At the drive end of a small electric motor, this shield holds the shaft's bearing and hangs the whole motor on the driven machine. Let z = 0 be the mounting face, positive into the motor. The machine side is IEC 71 B14: 105 mm flange, 70 mm spigot 2.5 mm high, four M6 threads on an 85 mm circle at 45 degrees. The motor's frame starts at z = 30 with a 110 mm bore and four lugs for M5 on a 126 mm circle, the first at 0 degrees. A 6202 bearing (15 x 35 x 11) lies from z = 9 to 20 and is pushed toward the mounting face by a 60 N spring; a 15 x 26 x 7 seal lies from z = -2 to 5. The winding begins at z = 36. The motor must keep out hose water. 10,000 a year.

The frame spigot and the bearing seat must share one axis, or the rotor rubs in its small air gap. The 70 mm spigot must share it too, or the shaft sits out of line with the driven machine. I die cast the shield in A380 and turn all three.

The 109.96 mm spigot enters the frame by 4 mm and stops 2 mm short of the winding. The bearing slides in a 35.01 mm bore up to a shoulder at z = 9, where the spring holds it, so this end fixes the shaft's position. The seal's 26 mm bore opens at the front with a lead-in.

The motor hangs on four M6 threads. Each is 12 mm deep in a blind boss that reaches z = 17, so no water gets in past a screw. Ribs 4 mm thick tie the bosses to the bearing seat and the outer wall, which lets the front plate stay about 4.5 mm thick. Four 8 mm lugs take the frame's bolts.

The model, in CadQuery:

```python
"""Flange shield."""

import math
import cadquery as cq

STOCK = 0.5  # on the machined faces of die castings
DRAFT = 1.5
PLAY = 0.04  # off the diameter of a spigot
LEAD_IN = 0.6  # at the mouth of a seal's seat
H35 = (35 + 0.01) / 2  # sliding seat of the ball bearing, H7
PITCH, CLEAR = {3: 0.5, 4: 0.7, 5: 0.8, 6: 1, 8: 1.25}, {3: 3.4, 4: 4.5, 5: 5.5, 6: 6.6, 8: 9}  # metric threads and their clearance holes
B14_71 = (105, 85, 70, 2.5)
FRAME_FROM = 30
FRAME_R = 58.5
LUG_LONG = 8.5
LUG_CIRCLE = 126
STATOR_D = 110
DRIVE_BEARING = 9


def turned(*profile):
    """A closed (r, z) profile revolved about z."""
    return cq.Workplane("XZ").polyline(profile).close().revolve(360, (0, 0, 0), (0, 1, 0))


def rod(*profile):
    """All between the axis and an open (r, z) profile."""
    return turned((0, profile[0][1]), *profile, (0, profile[-1][1]))


def beyond(profile, way):
    """What a lathe tool takes off: all on one side of a profile, toward +z or -z."""
    far = way * 300
    return turned((profile[0][0], far), *profile, (profile[-1][0], far))


def mouth(r, z, way):
    """The lead-in of a bore that opens at z toward +z or -z, from inside to 1 beyond the face."""
    return [(r, z - way * LEAD_IN), (r + LEAD_IN + 1, z + way)]


def pin(d, long):
    """A drafted boss or core pin, d across at z = 0 and thinner toward z = long."""
    return rod((d / 2, 0), (d / 2 - abs(long) * math.tan(math.radians(DRAFT)), long))


def tapped(d, depth):
    """A blind metric thread along -z, with the rest of its drilled hole."""
    r, end = (d - PITCH[d]) / 2, depth + 1.6 * PITCH[d]
    return turned((0, 0), (d / 2, 0), (d / 2, -depth), (r, -depth), (r, -end), (0, -end - 0.36 * r))


def circle_of(part, diameter, start):
    """Four copies of a part on a circle about z."""
    first = part.translate((diameter / 2, 0, 0)).val()
    copies = [first.rotate(cq.Vector(0, 0, 0), cq.Vector(0, 0, 1), start + 90 * i) for i in range(4)]
    return cq.Workplane(obj=cq.Compound.makeCompound(copies))


MOTOR_SEAL = (15, 26, 7)


def lug_outline(z, wide=11):
    """The outline of a bolt lug, around its hole."""
    r = wide / 2
    return (
        cq.Workplane("XY", origin=(0, 0, z))
        .moveTo(0, -r)
        .threePointArc((r, 0), (0, r))
        .lineTo(-8, r + 1)
        .lineTo(-8, -r - 1)
        .close()
        .val()
    )


def lugs(z, wide=11):
    """Four bolt lugs, drafted downward from z."""
    low = wide - 2 * LUG_LONG * math.tan(math.radians(DRAFT))
    lug = cq.Solid.makeLoft([lug_outline(z - LUG_LONG, low), lug_outline(z, wide)])
    return circle_of(cq.Workplane(obj=lug), LUG_CIRCLE, 0)


SHIELD_R = (STATOR_D - PLAY) / 2
FLANGE_FACE_CUT = [(11, -B14_71[3]), (B14_71[2] / 2 - 0.4, -B14_71[3]), (B14_71[2] / 2, -2.1), (B14_71[2] / 2, 0), (54, 0)]
FLANGE_SPIGOT_CUT = [(50, FRAME_FROM + 4), (SHIELD_R - 0.5, FRAME_FROM + 4), (SHIELD_R, FRAME_FROM + 3.5), (SHIELD_R, FRAME_FROM), (70, FRAME_FROM)]
FLANGE_BORE_CUT = [(H35, 21), (H35, DRIVE_BEARING), (MOTOR_SEAL[1] / 2, DRIVE_BEARING), *mouth(MOTOR_SEAL[1] / 2, -B14_71[3], -1)]


def flange_shield_casting():
    seat = FRAME_FROM + STOCK
    shield = turned((12.4, -3), (35.4, -3), (35.5, -STOCK), (B14_71[0] / 2, -STOCK), (56, 20.5), (FRAME_R - 0.3, 21.5), (FRAME_R, seat), (55.5, seat), (55.4, seat + 4),
                    (52, seat + 4), (51.6, 21), (48.8, 4.5), (34, 4.5), (33, 2), (22, 2), (21.5, 20), (17.2, 20), (16.9, DRIVE_BEARING + STOCK), (12.7, DRIVE_BEARING + STOCK))
    # thread bosses and ribs
    outline = cq.Sketch().circle(7).push([(-8, 0)]).rect(31, 4).reset().clean()
    boss = cq.Workplane("XY", origin=(0, 0, 1)).placeSketch(outline).extrude(16, taper=2)
    core = pin(4.4, 12).translate((0, 0, -STOCK))
    return (
        shield.union(lugs(seat))
        .union(circle_of(boss, B14_71[1], 45))
        .cut(circle_of(core, B14_71[1], 45))
    )


thread = tapped(6, 12).rotate((0, 0, 0), (1, 0, 0), 180)

result = (
    flange_shield_casting()
    .cut(beyond(FLANGE_FACE_CUT, -1))
    .cut(beyond(FLANGE_SPIGOT_CUT, 1))
    .cut(rod(*FLANGE_BORE_CUT))
    .copyWorkplane(cq.Workplane("XY", origin=(0, 0, FRAME_FROM)))
    .polarArray(LUG_CIRCLE / 2, 0, 360, 4)
    .hole(CLEAR[5], LUG_LONG)
    .cut(circle_of(thread, B14_71[1], 45))
)
```
